An elbow rest slides on a rail under a forearm shell, and this block rides on the rail's nose to hold the locking pin. Heights are from the rail's underside, lengths from the front face of the fixed saddle behind. The rail is 14 mm wide and 4.8 high, and ends at 23.5 mm; a fixed bar of the same width runs above it from 5.0 to 8.4 mm, where the shell begins. The pin stands 25.5 mm to one side, at 6.5 mm: 3 mm stem, 5.5 mm head, a 5 mm spring that needs 7.1 mm, and 3.5 mm of stroke. Above it a notched strip slopes up outward at 20 degrees, its underside from 5.3 mm high at 14 mm out to 9.8 at 26. A hanger passes 4.2 mm below the datum. The block also stops the rail against the saddle, under pushes up to 60 N. Output: 200 a year, used indoors.

Loads are small, so 6061 will do, and the steps suit a mill better than a bent sheet.

A channel 14.4 mm wide holds the rail on a 3.4 mm floor and lets the fixed bar run through above it. Two countersunk M3 screws come up through that floor into the rail. The block's underside then lies 0.8 mm above the hanger. Its top stays 0.5 mm under the shell, and its flat rear face meets the saddle as the stop.

A wing reaches 30 mm out to the pin. Its deck steps down under the strip, so that it clears the strip's low inner edge by about 0.6 mm. An outer wall, 3 mm thick, rises beside the pin, where the bore cuts into it and leaves 1.7 mm. The pin runs in a 3.1 mm hole through a 2.9 mm floor, with a 5.6 mm bore above for head and spring. The wing's lower outer edge has a 2 mm bevel, which clears the pin's hole and leaves 1.8 mm of metal at the bottom corner of the bore. A 4 mm bevel would cut into the mouth of the hole, and leave only 0.4 mm at that corner. The bore's thinnest wall is the 1.2 mm on its inner side, above the step in the deck; the strip pushes the pin along the rail, not against that wall.

The model, in CadQuery:

```python
"""Index block."""

import cadquery as cq

LOOSE = 0.5
CLEAR = {3: 3.4, 4: 4.5, 5: 5.5, 6: 6.6}
SINK = {3: 6.72, 4: 8.96, 6: 13.44}  # ISO 10642 heads
INDEX_BLOCK_X = (10, 34)
INDEX_BLOCK_HALF = 13
WING_FRONT, WING_Y, WING_WALL, WING_TOP, INDEX_WING_TOP, WING_BEVEL = 24, 30, 3, 17, 13, 2  # the bevel stays clear of the pin's hole
WING_LEDGE, WING_DECK, CHANNEL_Y = 10.7, 8.1, (-21.5, -12.4)  # steps under the index strip
RAIL_LOW = 3.4
RAIL_W = 14
RAIL_PLAY = 0.4
BAR_LOW = 8.4
BAR_T = 3.42
KEEL_Z = BAR_LOW + BAR_T
BLOCK_SCREWS = (16, 28)
INDEX_AT = (16, -25.5)
INDEX_FLOOR = 2.9
INDEX_HOLE = 3.1
INDEX_BORE = 5.6


def deck_section(*deck):
    """What is cut from the block's section: all above the deck, and the rail's channel."""
    start = (WING_WALL - WING_Y, WING_TOP)
    return (
        cq.Sketch()
        .polygon([start, *deck, (WING_Y, deck[-1][1]), (WING_Y, WING_TOP), start])
        .push([(0, (RAIL_LOW + WING_TOP) / 2)])
        .rect(RAIL_W + RAIL_PLAY, WING_TOP - RAIL_LOW)
        .reset()
        .clean()
    )


INDEX_BLOCK_TOP = KEEL_Z - LOOSE


def make_index_block():
    """Sits on the rail's nose and runs along the fixed bar; it holds the locking pin, and ends the rail's travel to the rear.

    x = 0 lies 9.5 behind the saddle's front face, and z = 0 is the block's underside, 3.4 below the rail's; the pin is on the -y side.
    """
    (rear, nose), half = INDEX_BLOCK_X, INDEX_BLOCK_HALF
    deck = [(WING_WALL - WING_Y, WING_LEDGE), (CHANNEL_Y[0], WING_LEDGE), (CHANNEL_Y[0], WING_DECK), (CHANNEL_Y[1], WING_DECK), (CHANNEL_Y[1], INDEX_BLOCK_TOP)]
    block = (
        cq.Workplane("XY")
        .polyline([(rear, half), (rear, -WING_Y), (WING_FRONT, -WING_Y), (WING_FRONT, -half), (nose, -half), (nose, half)])
        .close()
        .extrude(INDEX_WING_TOP)
        .edges("|Z and (not <X)")
        .fillet(4.5)
    )
    block = block.cut(cq.Workplane("YZ").placeSketch(deck_section(*deck)).extrude(nose))
    bevel = (
        cq.Workplane("YZ")
        .polyline([(-WING_Y, WING_BEVEL), (-WING_Y, 0), (WING_BEVEL - WING_Y, 0)])
        .close()
        .extrude(nose)
    )
    top = cq.Workplane("XY", origin=(0, 0, INDEX_WING_TOP))
    underside = cq.Workplane(cq.Plane(origin=(0, 0, 0), xDir=(1, 0, 0), normal=(0, 0, -1)))
    return (
        block.cut(bevel)
        .copyWorkplane(top)
        .pushPoints([INDEX_AT])
        .cboreHole(INDEX_HOLE, INDEX_BORE, INDEX_WING_TOP - INDEX_FLOOR)
        .copyWorkplane(underside)
        .pushPoints([(x, 0) for x in BLOCK_SCREWS])
        .cskHole(CLEAR[3], SINK[3], 90)
    )


result = make_index_block()
```
